Upright on a walking robot's foot, joining it to the ankle.

- Datum: the centre of the ankle. The foot plate's top lies 50 below, and the plate is 8 thick.
- An ankle cross, 14.8 long fore and aft, turns here on a Ø8 pin for roll, ±25°. The pin runs in two flanged bushes, Ø10 × 6.5 with a Ø15 × 1 flange, and needs 0.1 play at each flange.
- Two push rods act on a Ø11 cross stud, 23 behind and 2 above the datum. Their eyes are Ø20 × 5, centred 15.5 to each side, and lean up to 28°. The stud must not slide or turn.
- The shin's cheeks stand 27 apart and end below in a round of radius 11 about the datum.
- Peak: 60 N m in pitch, 40 N m in roll, under a 40 kg robot. Each rod loads the stud with up to 1,900 N.
- 200 a year, indoor use.

Lugs and rod post form one piece, so that the rods' force closes on the ankle by a short path. I mill it from 7075 and anodise it black.

The lugs stand 17 apart: the cross, two flanges and the play. Each has a Ø10 seat, bored in line, and a round top of radius 7.5. The rear lug runs on into the post, which is 15 wide. An eye that leans 28° reaches 6.9 inward from 15.5, to 8.6, so it clears the post's side at 7.5 by about 1. The same width clears the shin. The lugs start 8.5 from the middle, so they meet the cheeks' round only down to 7 below the datum. There, at 25° of roll, the edge swings out to 11.5, inside the cheeks' 13.5.

Both rods together load the stud with 3.8 kN, only 23 MPa on the post. In roll they work against each other, and 40 N m tilts the stud and presses the post's edges with about 97 MPa, which 7075 still bears well. The stud is a press fit, and a Ø3 dowel from behind stops it sliding.

Below, the yoke widens to 28 for four M5 screws from under the plate. Their rows are 35 apart, so 60 N m pulls each with about 860 N. Across the yoke they stand only 14 apart, so 40 N m in roll pulls harder, with about 1,430 N each. An M5 holds that with ease.

The part in CadQuery (millimetres):

```python
"""Foot yoke. Two lugs for the roll pin, and behind them the post, in which the rods' stud is pressed and pinned."""

import cadquery as cq

ANKLE_Z = 68
PIN_PRESS = 0.02
COARSE = {2: 0.4, 2.5: 0.45, 3: 0.5, 4: 0.7, 5: 0.8, 6: 1, 8: 1.25}
POST, POST_HALF, POST_R = (15.5, 23, 2), 7.5, 8.5  # the rods' lower balls, and the post between them
STUD_D = 11
STUD_PIN = (3, 16)  # the dowel across post and stud takes the rods' thrust along the stud when the foot rolls
BUSH_D = 10
LUG = (8.5, 15)
YOKE_BOLTS = [(x, y) for x in (-7, 7) for y in (-9, 26)]
FOOT_PLATE = (10, 18)


def rod_y(d, y0, y1, x=0, z=0):
    return cq.Workplane("XZ", origin=(x, y1, z)).circle(d / 2).extrude(y1 - y0)


def tapped(places, m, z, depth):
    """Blind threads upwards from z, drilled four pitches deeper."""
    holes = cq.Workplane("XY", origin=(0, 0, z)).pushPoints(places)
    thread = holes.circle(m / 2).extrude(depth)
    core = holes.circle((m - COARSE[m]) / 2).extrude(depth + 4 * COARSE[m])
    return thread.union(core)


foot, (_, post_y, post_z) = FOOT_PLATE[1] - ANKLE_Z, POST
top, back = post_z + POST_R, post_y + POST_R

half = [(14, foot), (14, -36), (POST_HALF, -14), (POST_HALF, top)]
body = (
    cq.Workplane("XZ", origin=(0, back, 0))
    .polyline(half + [(-x, z) for x, z in half[::-1]])
    .close()
    .extrude(back + LUG[1])
)
body = body.edges("|Y").filter(lambda e: abs(e.Center().z + 36) < 0.01).fillet(6)
body = body.edges("|Y").filter(lambda e: abs(e.Center().z + 14) < 0.01).fillet(20)
body = body.edges("|X and >Y and >Z").fillet(POST_R - 0.5)

# the gap between the lugs
gap = (
    cq.Workplane("XY", origin=(0, 0, -22))
    .box(40, 2 * LUG[0], top + 22, centered=(True, True, False))
    .edges("|X and <Z")
    .fillet(5)
)

# the round tops of the lugs
lug_tops = (
    cq.Workplane("XZ", origin=(0, LUG[1], 0))
    .moveTo(-20, 0)
    .lineTo(-POST_HALF, 0)
    .threePointArc((0, POST_HALF), (POST_HALF, 0))
    .lineTo(20, 0)
    .lineTo(20, top)
    .lineTo(-20, top)
    .close()
    .extrude(2 * LUG[1])
)

stud = cq.Workplane("YZ").center(post_y, post_z).circle((STUD_D - PIN_PRESS) / 2).extrude(20, both=True)

result = (
    body.cut(gap)
    .cut(lug_tops)
    .cut(rod_y(BUSH_D, -LUG[1], LUG[1] + 0.6))
    .cut(stud)
    .cut(tapped(YOKE_BOLTS, 5, foot, 10))
    .cut(rod_y(STUD_PIN[0] - PIN_PRESS, LUG[1], back, 0, post_z))
)
```
